Inside an expulsion fuse's tube we need a lining that gives off gas when the arc touches it, and lets that gas blow the arc out downward.

It fills a tube 19 mm inside and 250 mm long, and is joined to it for good. Heights are from the open lower mouth. At the top it meets a metal ferrule bored 13 mm. The fuse link hangs in from there: its sheath is 10 mm across and ends at 143 mm. Below that runs a bare stranded cable, 6.35 mm thick, with an 8.2 mm crimp at its upper end. When the link melts, cable and crimp are whipped out through the mouth and bent sharply to one side; nothing may catch them. The tube's 10 kA duty sets the gas load. Quantity: 100,000 a year.

Gas has to come from the wall itself, so the liner is fibre wound in a melamine-filled resin. It is wound on a stepped mandrel, and the outer tube goes over it before it cures.

The bore starts at 13 mm, flush with the ferrule, with 1.5 mm round the link's sheath. It opens to 14.5 mm below a height of 120 mm and to 16 mm below 60 mm. The gas meets less resistance downward, and the first step lies below the end of the sheath. Because the steps only widen toward the mouth, the mandrel draws out in one piece.

The wall is 3 mm at the top, where the arc starts, and 1.5 mm at the mouth. The mouth's inner edge is rounded to 1 mm, so the cable's strands slide over it when they are pulled sideways.

The part in build123d (millimetres):

```python
"""Liner. Gives off the gas that puts the arc out; the bore widens toward the mouth."""

from build123d import *

TUBE_L = 250
LINER_D = 19
BORES = ((13, TUBE_L), (14.5, 120), (16, 60))  # diameter, height above the mouth
MOUTH_R = 1  # the link's cable is whipped out over this edge


def rod(diameter, start, end, plane=Plane.XY, at=(0, 0)):
    """A cylinder square to a plane, between two heights."""
    return plane * Pos(*at) * Solid.make_cylinder(diameter / 2, end - start, Plane.XY.offset(start))


with BuildPart() as part:
    add(rod(LINER_D, 0, TUBE_L))
    add([rod(d, 0, height) for d, height in BORES], mode=Mode.SUBTRACT)
    fillet(part.edges().group_by(Axis.Z)[0].sort_by(SortBy.RADIUS)[0], MOUTH_R)

result = part.part
```
